On the wrist of a training glove, one air hose branches into five finger tubes. The branching pipe lies in a small case. Design the lower half, which stays on the glove.

Datum: middle of the underside; x toward the fingers, z up.
- Branching pipe: 8 mm across, along y at z = 8. With its end plugs it reaches y = ±32. It must not turn or slide.
- Tubes, 7 mm across, leave at z = 8: forward at y = ±8.5 and ±25.5, rearward at y = 25.5. The hose, 6 mm across, comes in from the rear at y = -25.5, also at z = 8. All are laid in from above.
- Cover: 36 x 79.5 mm with gabled ends, resting at z = 12. Two ribs under it, at y = ±17, reach down to the top of the pipe. Two bosses, 4.6 mm across, come down to z = 3.6 at (-8.5, -32) and (8.5, 32). They take 2.2 x 6.5 mm screws with 4.2 mm heads from below.
- The middle lies on cloth and is fixed to it for good; both ends overhang the wrist.
- A hand may lean on the cover with 100 N.
- 20,000 a year.

Everything except the screws comes in from above, so the base is an open tray, 12 mm high, moulded in ABS and parted at its underside.

Six notches, open at the top, let the tubes drop in. They are about 8.2 mm wide at the tubes' axis and flare upward, which is also their draft. Two saddles at y = ±17 stand between the outlets and carry the pipe, so a leaning hand presses it onto them. End ribs leave 0.25 mm beyond each plug, and the notched walls keep the pipe from turning.

The tray is 82.5 mm long, so its ends step out 1.5 mm from under the cover. The side walls are 2.1 mm thick at their foot and the floor 2 mm.

At each screw a pad rises to 4.6 mm, with a socket 1 mm deep that locates the cover's boss. The head sinks into a well from below, where the overhang leaves it within reach once the glove is folded aside. Eight 1.6 mm holes in the floor take the stitches.

The model, in CadQuery:

```python
"""Manifold base. A tray with a notch for each tube, saddles and end stops for the distributor, and a socket for each of the cover's bosses."""

import math
import cadquery as cq

DRAFT = 1
RIB_DRAFT = 0.5
LEAD_IN = 0.3
DIGITS = ("index", "middle", "ring", "little", "thumb")
FINGERS = DIGITS[:4]
STITCH_D = 1.2
COVER_W = 36
COVER_L = 81
COVER_H = 16
GABLE, GABLE_R, COVER_R = 7, 10, 5  # each end is two flats that meet in a blunt point
TRAY_H, TRAY_STEP, TRAY_WALL = 12, 1.5, (2.1, 2.8)  # the base is a tray whose ends step out from under the cover; its side and end walls
PLATE_T, NOTCH_W, NOTCH_FLANK, BOSS_SOCKET = 2, 8.4, 87, 1
RAIL_D = 8
RAIL_L = 60
RAIL_Z = 8
OUTLET_PITCH = 17
OUTLET_Y = {finger: (1.5 - k) * OUTLET_PITCH for k, finger in enumerate(FINGERS)}
STOPPER_T = 1.4
STOPPER_GAP = 0.6
COVER_SCREWS, COVER_SEAT_Z, COVER_BOSS_Z = [(-8.5, -32), (8.5, 32)], 2.2, 3.6  # in the ends, which overhang the wrist
PLATE_STITCHES = (20, 8, 2, 4)  # pitch and count along x and y
SMALL_SCREW = (2.2, 6.5, 4.2, 1.8)
SMALL_CLEAR = 2.5
SMALL_BOSS = 4.6
RIB_T = 1.4
FIT = 0.25


def manifold_plan(side=0, end=0):
    """A bar with gabled ends, set in by so much at its sides and at its ends."""
    half, tip = COVER_W / 2 - side, COVER_L / 2 - end
    eave = tip - GABLE * half / (COVER_W / 2)
    return (
        cq.Sketch()
        .polygon([(0, -tip), (half, -eave), (half, eave), (0, tip), (-half, eave), (-half, -eave), (0, -tip)])
        .vertices("<X or >X")
        .fillet(COVER_R - side)
        .reset()
        .vertices("<Y or >Y")
        .fillet(GABLE_R - side)
        .reset()
    )


def rail_ports():
    """Four finger outlets forward; the thumb's outlet and the hose's inlet toward the forearm."""
    forward = {finger: (RAIL_D / 2, y) for finger, y in OUTLET_Y.items()}
    return forward | {name: (-RAIL_D / 2, OUTLET_Y[beside]) for name, beside in (("thumb", "index"), ("hose", "little"))}


outside, inside, head = manifold_plan(0, -TRAY_STEP), manifold_plan(TRAY_WALL[0], TRAY_WALL[1] - TRAY_STEP), SMALL_SCREW[2]

# Tray
pocket = (
    cq.Workplane("XY", origin=(0, 0, PLATE_T))
    .placeSketch(inside)
    .extrude(TRAY_H - PLATE_T, taper=-DRAFT)
    .faces("<Z")
    .edges()
    .fillet(PLATE_T / 2)
)
part = cq.Workplane("XY").placeSketch(outside).extrude(TRAY_H, taper=RIB_DRAFT).cut(pocket)

# Tube notches, open at the top
top = (NOTCH_W + 1) / 2
bottom = top - COVER_H / math.tan(math.radians(NOTCH_FLANK))
notch = (
    cq.Sketch()
    .polygon([(-bottom, 0), (bottom, 0), (top, COVER_H), (-top, COVER_H), (-bottom, 0)])
    .vertices("<Y")
    .fillet(NOTCH_W / 2 - 0.6)
    .reset()
)
for x, y in rail_ports().values():
    part = part.cut(
        cq.Workplane("YZ", origin=(0, y, RAIL_Z - NOTCH_W / 2))
        .placeSketch(notch)
        .extrude(math.copysign(COVER_W, x))
    )

# Saddles and end stops
stop_y = RAIL_L / 2 + STOPPER_GAP + STOPPER_T + FIT + RIB_T / 2
ribs = (
    cq.Workplane("XY", origin=(0, 0, PLATE_T))
    .pushPoints([(0, -OUTLET_PITCH), (0, OUTLET_PITCH)])
    .rect(2 * RAIL_D, RIB_T)
    .pushPoints([(0, -stop_y), (0, stop_y)])
    .rect(RAIL_D, RIB_T)
    .extrude(RAIL_Z - PLATE_T - 0.5, taper=DRAFT)
)
rail = cq.Workplane("XZ", origin=(0, 0, RAIL_Z)).circle(RAIL_D / 2).extrude(RAIL_L / 2, both=True)
part = part.union(ribs).cut(rail)

# Screw bosses: head recess below, clearance hole, socket for the cover's boss above
bosses = cq.Workplane("XY").pushPoints(COVER_SCREWS).circle(head / 2 + 1.6).extrude(COVER_BOSS_Z + BOSS_SOCKET)
part = part.union(bosses)
screw = (
    cq.Workplane("XZ")
    .polyline([
        (0, 0),
        (head / 2 + 0.3, 0),
        (head / 2 + 0.3, COVER_SEAT_Z),
        (SMALL_CLEAR / 2, COVER_SEAT_Z),
        (SMALL_CLEAR / 2, COVER_BOSS_Z),
        (SMALL_BOSS / 2, COVER_BOSS_Z),
        (SMALL_BOSS / 2 + LEAD_IN, COVER_BOSS_Z + BOSS_SOCKET),
        (0, COVER_BOSS_Z + BOSS_SOCKET),
    ])
    .close()
    .revolve(360, (0, 0), (0, 1))
)
for x, y in COVER_SCREWS:
    part = part.cut(screw.translate((x, y, 0)))

# Stitch holes
stitches = cq.Workplane("XY").rarray(*PLATE_STITCHES).circle(STITCH_D / 2 + 0.2).extrude(PLATE_T)
result = part.cut(stitches)
```
